- This part hangs both legs of a 1.6 kg humanoid from its chest, at the front of the hips.
- All positions in mm from the midpoint between the hip roll axes: x across, y rearward, z up.
- Two hip drives: output discs of Ø22 face forward at y −21, centred on x ±16.5, z 0. Each has four M2 threads on a Ø16 circle, above, below and to either side, and a sunk M3 screw in its centre that must stay reachable.
- Chest: flat underside at z 67, with M2 threads at x −30, 0 and 30, y −29.5.
- Cross-bridge behind this part: face at y −21, M2 threads at x ±8, z 29.3.
- Each hip drive can stall at 1.8 N·m, and in a kick one hip carries the robot.
- Dry rooms, many falls.
- Quantity: 500 a year.

Both output discs lie in one plane, so a single flat plate can carry them. Their 33 mm spacing then comes straight from the laser and not from a fold. The plate is 1.5 mm 5052-H32, with one flange folded forward at the top to meet the chest.

At stall each disc screw carries 1.8 / (4 × 0.008) = 56 N, or 19 MPa on the edge of its hole, so thicker sheet is not needed. An 8 mm eye in the middle of each screw circle leaves the M3 screw reachable.

The plate is 76 mm wide at the chest, where the outer screws are 60 mm apart, and narrows to 55 mm at the hips. Seven windows lighten it between the screw groups. All threads are in the neighbours, so the screws pass through 2.2 mm clearance holes and the plate needs no pressed-in nuts.

The model, in FreeCAD:

```python
"""Waist."""

import FreeCAD as App
import Part
from FreeCAD import Vector

T = 1.5
BEND_R = T  # every inner radius is one thickness
M2_CLEAR = 2.2
SPARE = 1.8  # holes for the owner's accessories
CORNER = 2.0
HORN_FACE = 21
HORN_PCD = 16
EYE_D = 8
HUG = 16.5
GRID = 8
HIP_X = 16.5
SHOULDER_Z = 86.5
CHEST_H = HUG + T  # half the inner height
FLOOR = SHOULDER_Z - CHEST_H - T
WAIST_Y = -HORN_FACE
WAIST_SCREWS = [(x, -29.5) for x in (-30, 0, 30)]
BRIDGE_SCREW_Z = 29.3


def outline(*corners):
    """A polygon of sheet, T thick; a corner (x, y, r) is rounded."""
    points = [Vector(c[0], c[1], 0) for c in corners]
    arcs, ends = [], []
    for i, c in enumerate(corners):
        p = points[i]
        if len(c) == 2:
            arcs.append(None)
            ends.append((p, p))
            continue
        r = c[2]
        u = (points[i - 1] - p).normalize()
        v = (points[(i + 1) % len(points)] - p).normalize()
        middle = (u + v).normalize()
        cos_half = middle.dot(u)
        sin_half = (1 - cos_half ** 2) ** 0.5
        reach = r * cos_half / sin_half
        start, end = p + u * reach, p + v * reach
        arcs.append(Part.Arc(start, p + middle * (r / sin_half - r), end).toShape())
        ends.append((start, end))
    edges = []
    for i, arc in enumerate(arcs):
        if arc:
            edges.append(arc)
        edges.append(Part.LineSegment(ends[i][1], ends[(i + 1) % len(ends)][0]).toShape())
    return Part.Face(Part.Wire(edges)).extrude(Vector(0, 0, T))


def flipped(corners, side):
    return [(side * c[0], *c[1:]) for c in corners]


def symmetric(*corners):
    """The right half of an outline, and its mirror image."""
    return [*corners, *flipped(corners, -1)[::-1]]


def paired(*places):
    return [(s * x, y) for x, y in places for s in (-1, 1)]


def holes(d, places):
    return [Part.makeCylinder(d / 2, T, Vector(x, y, 0)) for x, y in places]


def windows(length, width, places, r=0.8):
    a, b = length / 2, width / 2
    return [outline((x - a, y - b, r), (x + a, y - b, r), (x + a, y + b, r), (x - a, y + b, r))
            for x, y in places]


HORN_SCREWS = [(HORN_PCD / 2 * u, HORN_PCD / 2 * v) for u, v in ((1, 0), (0, 1), (-1, 0), (0, -1))]


def horn_holes(x=0, y=0):
    """The eye over a drive's centre screw, and the output disc's four screw holes round it."""
    return holes(EYE_D, [(x, y)]) + holes(M2_CLEAR, [(x + u, y + v) for u, v in HORN_SCREWS])


def fold(a, b, up):
    """Bends the panel up along an edge (metal to its left)."""
    along = (b - a).normalize()
    edge = Part.Face(Part.makePolygon([a, b, b + up * T, a + up * T, a]))
    return edge.revolve(a + up * (T + BEND_R), along * -1, 90)


def upright(y):
    """A sheet across the robot, from y toward the front."""
    return App.Placement(Vector(0, y, 0), App.Rotation(Vector(1, 0, 0), 90))


half, top = 38, FLOOR - T - BEND_R

panel = outline(*symmetric((24.3, -10.7, 3), (27.5, -5.2, 3), (27.5, 29.7, 3),
                           (36, 35.5, CORNER), (36, 48.5, CORNER), (half, 52, CORNER), (half, top)))
cuts = []
for s in (-1, 1):
    cuts += horn_holes(s * HIP_X, 0)
    cuts.append(outline(*flipped([(3.7, 34.1, 0.8), (15.7, 34.1, 2), (24, 38.8, 1), (24, 44.1, 0.8), (3.7, 44.1, 0.8)], s)))
cuts += windows(15.2, 3.9, paired((11.3, 15), (11.3, 24.4)))
cuts += windows(9.6, 8.3, [(0, 1)])
cuts += holes(M2_CLEAR, paired((GRID, BRIDGE_SCREW_Z)))
cuts += holes(SPARE, paired((32.5, 46.3)))
panel = panel.cut(cuts).transformed(upright(WAIST_Y).toMatrix())

flange = outline(*symmetric((half, -34, CORNER), (half, WAIST_Y - T - BEND_R)))
flange = flange.cut(holes(M2_CLEAR, WAIST_SCREWS)).translated(Vector(0, 0, FLOOR - T))

bend = fold(Vector(half, WAIST_Y, top), Vector(-half, WAIST_Y, top), Vector(0, -1, 0))

result = panel.multiFuse([bend, flange]).removeSplitter()
Part.show(result)
```
